Around the wheel of a small centrifugal blower, this part forms the curved wall that collects the air and leads it upward, 350 m³/h at about 780 Pa. The wheel is 180 mm across and turns anticlockwise at 2800 rpm, seen from the shaft's end, between two flat side plates 90 apart, to which the wall is joined along both edges. Seen the same way and measured from the shaft, the outlet is a 74 x 90 opening centred 100 to the right and ending 188.8 up; there is room for 120 to the left, 150 to the right and 190 below. Room air at 5 to 40 °C passes through it, and 600 are needed a year.

The wall has to widen steadily around the wheel, so that air leaving the blades all the way round finds room. I laser-cut a 90 mm strip of 1.2 mm stainless 304, roll the spiral and fold the tongue. The pressure is no concern: it strains the outlet's flat walls most, which bend between the side plates, and there 0.00078 x 90² / 8 / (1.2² / 6) gives 3.3 MPa, where the steel yields at over 200.

- **Spiral:** arcs of 100, 105, 116 and 128 mm inside radius follow each other in the wheel's direction. The gap to the wheel grows from 12 mm above it to 22 at the left, 34 below and 47 at the right. Four plain radii are easier to roll and check than a true spiral.
- **Tongue:** the strip turns back here into the outlet's inner wall. It passes the wheel at 9.7 mm. A wider gap would let more air go round again, and a tighter one would make the blades louder. The fold's inside radius is 4 mm, which gives the air a rounded nose.
- **Outlet:** both ends of the strip run straight up, 74 mm apart inside, and finish level at 188.8.

The part in build123d (millimetres):

```python
"""Scroll wrap."""

from itertools import pairwise
from math import atan2, tan
from build123d import *

HEIGHT = 2100
SHEET = 1.2
ROOF_H = 115
FLOOR_Z = 47
ROOF_Z = HEIGHT - ROOF_H
SEAMS = (FLOOR_Z + 1, 590, 1626, ROOF_Z - 1)
APRON = 60
FAN_SHELF_Z = SEAMS[1] + APRON / 2
BLOWER_Z = 250
SCROLL_B = 90
CONNECTOR_L = 180
OUTLET_X, OUTLET_W = 100, 74
OUTLET_Y = FAN_SHELF_Z - SHEET - CONNECTOR_L - BLOWER_Z
SCROLL_LEFT, SCROLL_LOW, SCROLL_HIGH, SCROLL_KNEE, TONGUE_Y = -112, -124, 102, 26, 78
SCROLL_RADII = (4, 100, 105, 116, 128)
EZ = Vector(0, 0, 1)


def folded(points, t=SHEET, radii=None):
    """Section of a folded sheet: one face runs through the points, and the metal lies to their left."""
    path = [Vector(*point) for point in points]
    ways = [(b - a).normalized() for a, b in pairwise(path)]
    lefts = [Vector(-way.Y, way.X) for way in ways]
    with BuildSketch() as section:
        with BuildLine():
            for side in (0, t):
                start = path[0] + lefts[0] * side
                for k, corner in enumerate(path[1:-1]):
                    turn = atan2(ways[k].cross(ways[k + 1]).Z, ways[k].dot(ways[k + 1]))
                    reach = ((radii[k] if radii else t) + (t if turn > 0 else 0)) * tan(abs(turn) / 2)
                    into = corner - ways[k] * reach + lefts[k] * side
                    Line(start, into)
                    start = corner + ways[k + 1] * reach + lefts[k + 1] * side
                    TangentArc(into, start, tangent=ways[k])
                Line(start, path[-1] + lefts[-1] * side)
            for end in (0, -1):
                Line(path[end], path[end] + lefts[end] * t)
        make_face()
    return section.sketch


near, far = OUTLET_X - OUTLET_W / 2, OUTLET_X + OUTLET_W / 2
spiral = [(far, OUTLET_Y), (far, SCROLL_LOW), (SCROLL_LEFT, SCROLL_LOW), (SCROLL_LEFT, SCROLL_HIGH), (SCROLL_KNEE, SCROLL_HIGH), (near, TONGUE_Y), (near, OUTLET_Y)]
with BuildPart() as wrap:
    extrude(folded(spiral, radii=SCROLL_RADII[::-1]), amount=SCROLL_B, dir=EZ)

result = wrap.part
```
